- Sits between the head of an M16 × 40 bolt and a 15 mm steel plate. The bolt draws a pivot pin's flange onto the plate's other side.
- Datum: the bolt's axis. The plate's hole is 16.5 mm; the bolt head is 24 mm across flats.
- The pin is tapped right through, 19.5 mm long. The bolt should engage at least 16 mm and still end inside the pin.
- The bolt is drawn to 120 N m, about 37 kN, and must stay tight while the jib swings.
- At one of the two places an arm lies on the same face of the plate, from 40 mm off the axis.
- 120 a year, two per jib; indoors.

The bolt's length settles the thickness. With 15 mm of plate and 19.5 mm of thread, the washer must be between 5.5 and 9 mm thick. At 6 mm the bolt engages 19 mm and stops 0.5 mm inside the pin.

A diameter of 50 mm clears the arm by 15 mm. It spreads the 37 kN over 1,720 mm², 22 MPa on average, so the clamp doesn't depend on the narrow ring of plate under the bolt head. The bore is 17.5 mm, an easy fit on M16.

It is a plain ring, laser-cut from 6 mm S235, tumbled to take off the burr that would hold the faces apart, and zinc plated.

The model, in FreeCAD:

```python
"""Pin washer."""

import FreeCAD as App
import Part
from FreeCAD import Vector

CLEAR = {4: 4.5, 5: 5.5, 6: 6.6, 8: 9, 10: 11, 12: 13.5, 16: 17.5}
PIN_BOLT = 16
PIN_WASHER_D, PIN_WASHER_T = 50, 6


def make_pin_washer():
    return make_tube(PIN_WASHER_D, CLEAR[PIN_BOLT], PIN_WASHER_T)


def make_tube(d, bore, length):
    tube = Part.makeCylinder(d / 2, length)
    hole = Part.makeCylinder(bore / 2, length + 2, Vector(0, 0, -1))
    return tube.cut(hole)


result = make_pin_washer()
Part.show(result)
```
